In a small robot's gear motor, one gear must turn the drive from the motor's shaft through a right angle and pass it on. It spins on a fixed 2 mm steel pin, between 4.2 mm bosses at heights -4.75 and 0.95 mm, measured from the motor shaft's centreline, which crosses the pin's axis. The acetal motor pinion has 10 teeth of module 0.5, is 6.15 mm over its tips and lies 5.1 to 9.1 mm from the pin; the reduction here is 2.8. The next gear, also acetal, has 30 teeth of module 0.5 at 10.5 mm centres, fills heights -1.6 to 0.9 mm and must turn 2.5 times slower. Its own boss leaves a radius of 8.4 mm free. The motor runs at 6,000 rpm and stalls at 3.6 mN m behind its fuse, in grease. Yearly need: 40,000.

The two ratios fix the teeth: 28 on a crown face for the pinion, and 12 on a spur gear for the next wheel. I mould both as one piece, so no joint has to carry the torque. Both partners are acetal, so this gear is nylon (PA6), to avoid running a plastic on itself.

The crown is a disc 16.1 mm across and 1.4 mm thick, inside the free radius. Its teeth span radii of 6.7 to 7.9 mm, well within the pinion's length. They end at height -2.15 mm, so the next gear passes 0.55 mm above them. The spur teeth rise to 0.8 mm and overlap that gear by 2.4 mm. At stall they carry about 3.6 x 2.8 x 0.9 / 3 = 3 N.

The bore is 2.12 mm, and each end has 0.15 mm of play. The moulding gate sits in a 0.5 mm dimple on the back, outside the boss, so its stub can't rub.

CAD program (FreeCAD, mm):

```python
"""Crown gear."""

import math

import FreeCAD as App
import Part
from FreeCAD import Vector

MODULE, PRESSURE, SHIFT, BACKLASH = 0.5, math.radians(20), 0.25, 0.04
PINION_TEETH = 10
CROWN_TEETH = 28
SMALL_TEETH = 12
CROWN_FACE, CROWN_Z, CROWN_TOP = (6.7, 7.9), (-4.6, -3.2, -2.15), 0.8
GEAR_BORE = 2.12
DIMPLE_AT, DIMPLE_D, DIMPLE_DEEP = (4.2, 0), 2.8, 0.5


def rod(diameter, z0, z1):
    return Part.makeCylinder(diameter / 2, z1 - z0, Vector(0, 0, z0))


def polar(radius, degrees):
    return Vector(radius * math.cos(math.radians(degrees)), radius * math.sin(math.radians(degrees)), 0)


def involute(angle):
    return math.tan(angle) - angle


def half_tooth(teeth, shift, radius):
    """Half the angle that a tooth fills at this radius, in radians."""
    base = MODULE * teeth / 2 * math.cos(PRESSURE)
    return (math.pi / 2 + 2 * shift * math.tan(PRESSURE) - BACKLASH / MODULE) / teeth + involute(PRESSURE) - involute(math.acos(min(base / radius, 1)))


def gear(teeth, shift, addendum=1):
    """A spur gear's outline, with a tooth on +X."""
    pitch = MODULE * teeth / 2
    root, tip = pitch - MODULE * (1.25 - shift), pitch + MODULE * (addendum + shift)
    foot = max(root, pitch * math.cos(PRESSURE))

    def at(k, side, r):
        return polar(r, k * 360 / teeth + side * math.degrees(half_tooth(teeth, shift, r)))

    edges = []
    for k in range(teeth):
        if foot > root:
            edges.append(Part.LineSegment(at(k, -1, root), at(k, -1, foot)).toShape())
        edges.append(Part.Arc(at(k, -1, foot), at(k, -1, (foot + tip) / 2), at(k, -1, tip)).toShape())
        edges.append(Part.LineSegment(at(k, -1, tip), at(k, 1, tip)).toShape())
        edges.append(Part.Arc(at(k, 1, tip), at(k, 1, (foot + tip) / 2), at(k, 1, foot)).toShape())
        if foot > root:
            edges.append(Part.LineSegment(at(k, 1, foot), at(k, 1, root)).toShape())
        edges.append(Part.LineSegment(at(k, 1, root), at(k + 1, -1, root)).toShape())
    return Part.Face(Part.Wire(edges))


def crown_tooth():
    """A face gear's tooth: at each radius, the rack that the pinion rolls on there."""
    sections = []
    for radius in CROWN_FACE:
        rolling = radius * PINION_TEETH / CROWN_TEETH
        slope = math.tan(math.acos(MODULE * PINION_TEETH / 2 * math.cos(PRESSURE) / rolling))
        middle = rolling * (math.pi / PINION_TEETH - half_tooth(PINION_TEETH, SHIFT, rolling)) - 1.5 * BACKLASH
        root, tip = [(middle - (z + rolling) * slope, z) for z in CROWN_Z[1:]]
        corners = [root, tip, (-tip[0], tip[1]), (-root[0], root[1]), root]
        sections.append(Part.makePolygon([Vector(radius, y, z) for y, z in corners]))
    return Part.makeLoft(sections, True, True)


def gate_dimple(back):
    """The gate's stub stays sunk in it, outside the boss that the gear's back runs on."""
    radius = DIMPLE_D / 2
    return Part.makeCone(radius, radius - DIMPLE_DEEP * math.tan(math.radians(15)), DIMPLE_DEEP, Vector(*DIMPLE_AT, back))


crown = rod(2 * CROWN_FACE[1] + 0.3, *CROWN_Z[:2])
tooth = crown_tooth()
teeth = [tooth.rotated(Vector(0, 0, 0), Vector(0, 0, 1), k * 360 / CROWN_TEETH) for k in range(CROWN_TEETH)]
small = gear(SMALL_TEETH, SHIFT).translated(Vector(0, 0, CROWN_Z[1])).extrude(Vector(0, 0, CROWN_TOP - CROWN_Z[1]))
crown = crown.multiFuse(teeth + [small])
crown = crown.cut(rod(GEAR_BORE, CROWN_Z[0], CROWN_TOP)).cut(gate_dimple(CROWN_Z[0]))

result = crown.removeSplitter()
Part.show(result)
```
